When a robot backs up to its dock, sprung contacts press on two bare metal strips on its rear. This is one of those strips.

- It carries 9 A at 29.4 V for about three hours at a time, several times a day.
- The dock's contact lands within 35 mm to either side of the strip's centre and within 5 mm above or below it. It wipes across the face at each docking.
- The strip lies on a 3 mm plastic carrier with two 4.5 mm holes, 70 mm apart on the strip's centre line. Nothing may stand up from the contact face.
- A cable with an M4 ring terminal is joined on behind the carrier.
- The second strip's centre is 24 mm away; keep at least 8 mm between bare edges.
- Guests can touch it. It is wiped with damp cloths.
- Quantity: 4,000 a year, two per robot.

Brass conducts well and takes nickel, which keeps the face bright under wiping and damp cloths. The strip is laser-cut from 2 mm sheet, tumbled and plated with 5 µm of nickel. The outline is simple enough to need no die.

It is 100 × 14 mm with full round ends. The straight part is 86 mm long, so a contact 35 mm off centre still has 8 mm before the end starts to round. The 14 mm height covers the 5 mm error up and down, and leaves 10 mm to the next strip.

Two 4 mm holes, 70 mm apart, take self-clinching M4 studs whose heads end flush. The front stays smooth, and one stud also takes the cable. At a hole 10 × 2 = 20 mm² of metal is left, or 0.45 A/mm², so it stays cool.

The model, in CadQuery:

```python
"""Charging strip."""

import cadquery as cq

CHARGE_STUD_X = 35
STRIP_L = 100
STRIP_W = 14
STRIP_T = 2

result = (
    cq.Workplane("XY")
    .slot2D(STRIP_L, STRIP_W)
    .extrude(STRIP_T)
    .pushPoints([(CHARGE_STUD_X, 0), (-CHARGE_STUD_X, 0)])
    .circle(4 / 2)  # M4 clinch studs
    .cutThruAll()
)
```
